Each jaw of a wheel gripper hangs from a sliding block, two per gripper and 600 a year. Take the rods' height and the gripper's middle as datum. The block is fixed to two 16 mm rods at +44 and −22 mm, while the opposite jaw's rods pass it at −44 and +22. A rack, 30 mm wide from +18 to +48 mm, lies 23 mm above the rods, with M5 screws at +31 mm, 14 mm inward and 16 mm outward of the block's centre along the travel. The opposite jaw's rack passes over the block at the same height, from −18 to −48 mm. Over one of the two blocks the air cylinder's plate reaches down to 21 mm above the rods, from +55 mm outward. A finger meets it 27 mm below, with M8 threads on the middle line, 24 mm apart. The block travels 45 mm, and at full opening a beam stands 28 mm from its centre. Gripping twists it with 225 N·m. It rides on a robot's hand.

Four rods, a rack and a finger meet in this block at set distances, so I mill it from solid 6061-T6, which is light enough for a robot's hand. At 600 a year a casting would still need every one of these faces and holes cut.

Along the travel it is 50 mm long. That leaves 3 mm to the beam at full opening and gives each rod a seat three diameters long against the 225 N·m. Both seats are reamed in one set-up, so the rods stay parallel, and an M6 set screw from below locks each. The other jaw's rods pass through 18 mm holes, with 1 mm of air all round.

The finger's screws go down through the block from above, and their heads sit in counterbores 10 mm deep. The top is flat only where the rack and these heads need it, and slopes away by 8 mm on both sides. Both slopes must stay: the long one clears the opposite jaw's rack by 1.3 mm, and the short one clears the cylinder's plate by 2 mm. They also save weight. The block is left bare, as aluminium doesn't rust.

CAD program (build123d, mm):

```python
"""Slide, drawn on end: x runs across from the gripper's middle, y up with the rods at y = -85, and z along the travel, outward from the block's inner end."""

from dataclasses import dataclass
from build123d import *

PITCH = {3: 0.5, 4: 0.7, 5: 0.8, 6: 1, 8: 1.25, 10: 1.5, 12: 1.75, 16: 2, 20: 2.5}
CLEARANCE = {3: 3.4, 4: 4.5, 5: 5.5, 6: 6.6, 8: 9, 10: 11, 12: 13.5, 16: 18, 20: 22}
COUNTERBORE = {4: 8, 5: 10, 6: 11, 8: 15, 10: 18, 12: 20, 20: 42}
UP, DOWN = (Align.CENTER, Align.CENTER, Align.MIN), (Align.CENTER, Align.CENTER, Align.MAX)
WAYS = {"+X": (1, 0, 0), "-X": (-1, 0, 0), "+Y": (0, 1, 0), "-Y": (0, -1, 0), "+Z": (0, 0, 1), "-Z": (0, 0, -1)}


def facing(way, x=0, y=0, z=0):
    """A work plane that looks along one of the part's axes."""
    return Plane((x, y, z), x_dir=WAYS["+Y" if "X" in way else "+X"], z_dir=WAYS[way])


def outline(points, radius=0):
    """A polygon with round corners; a point's third number is its own radius."""
    area = sum(a[0] * b[1] - a[1] * b[0] for a, b in zip(points, [*points[1:], points[0]]))
    with BuildSketch(mode=Mode.PRIVATE) as sketch:
        Polygon(*(p[:2] for p in points[::1 if area > 0 else -1]), align=None)
        for x, y, *own in points:
            if size := own[0] if own else radius:
                fillet(sketch.vertices().sort_by_distance((x, y, 0))[0], size)
    return sketch.sketch


@dataclass
class Holes:
    """Clearance holes for screws of that size. The heads bear on the plane, in counterbores `sink` high."""
    plane: Plane
    points: list
    size: float
    depth: float
    sink: float = 0

    @property
    def d(self):
        return CLEARANCE[self.size]

    @property
    def counterbore(self):
        return COUNTERBORE[self.size]

    @property
    def places(self):
        return [self.plane.location * Pos(*point) for point in self.points]

    def cut(self):
        with Locations(*self.places):
            Cylinder(self.d / 2, self.depth, align=DOWN, mode=Mode.SUBTRACT)
            if self.sink:
                Cylinder(self.counterbore / 2, self.sink, align=UP, mode=Mode.SUBTRACT)


@dataclass
class Reamed(Holes):
    """H7 holes. A blind one is drilled a little deeper than it is reamed."""
    through: bool = False

    @property
    def d(self):
        return self.size

    @property
    def pilot(self):
        return round(self.size - 0.2, 1), self.depth + 1

    def cut(self):
        super().cut()
        if not self.through:
            with Locations(*self.places):
                Cylinder(self.pilot[0] / 2, self.pilot[1], align=DOWN, mode=Mode.SUBTRACT)


@dataclass
class Tapped(Reamed):
    fine: float = 0

    @property
    def pitch(self):
        return self.fine or PITCH[self.size]

    @property
    def pilot(self):
        return self.size - self.pitch, self.depth + 2.5 * self.pitch

    @property
    def threads(self):
        return [{"male": False, "d": self.size, "pitch": self.pitch, "from": at.position, "to": (at * Pos(0, 0, -self.depth)).position} for at in self.places]


def machine(features):
    for feature in features.values():
        feature.cut()


def plate(points, radius, thickness, *feature_sets):
    with BuildPart() as piece:
        extrude(outline(points, radius), thickness)
        for features in feature_sets:
            machine(features)
    return piece.part


ROD_Z = -85
GUIDE_ROD = 16
ROD_YS = (44, -22)  # each slide is fast on two rods, which run in both cross beams and pass through the other slide
SLIDE_X = 55
SLIDE_LENGTH = 50
SLIDE_HALF = 60
SLIDE_TOP = -62
SLIDE_BOTTOM = -112
RACK_SCREWS, FINGER_SCREWS = [(SLIDE_X - 14, 31), (SLIDE_X + 16, 31)], [(SLIDE_X - 12, 0), (SLIDE_X + 12, 0)]
SLIDE_OUTLINE = [(-SLIDE_HALF, SLIDE_BOTTOM), (SLIDE_HALF, SLIDE_BOTTOM), (SLIDE_HALF, SLIDE_TOP - 8), (50, SLIDE_TOP), (-10, SLIDE_TOP), (-SLIDE_HALF, SLIDE_TOP - 8)]
SLIDE_START = SLIDE_X - SLIDE_LENGTH / 2
SLIDE_CUTS = {"rod seats": Reamed(Plane.XY.offset(SLIDE_LENGTH), [(y, ROD_Z) for y in ROD_YS], GUIDE_ROD, SLIDE_LENGTH, through=True),
              "passing rods": Holes(Plane.XY.offset(SLIDE_LENGTH), [(-y, ROD_Z) for y in ROD_YS], GUIDE_ROD, SLIDE_LENGTH),
              "set screws": Tapped(facing("-Y", 0, SLIDE_BOTTOM, SLIDE_LENGTH / 2), [(y, 0) for y in ROD_YS], 6, ROD_Z - SLIDE_BOTTOM - GUIDE_ROD / 2 + 1, through=True),
              "rack screws": Tapped(facing("+Y", y=SLIDE_TOP), [(y, SLIDE_START - x) for x, y in RACK_SCREWS], 5, 11),
              "finger screws": Holes(facing("+Y", y=SLIDE_TOP - 10), [(y, SLIDE_START - x) for x, y in FINGER_SCREWS], 8, SLIDE_TOP - SLIDE_BOTTOM - 10, 10)}

result = plate(SLIDE_OUTLINE, 3, SLIDE_LENGTH, SLIDE_CUTS)
```
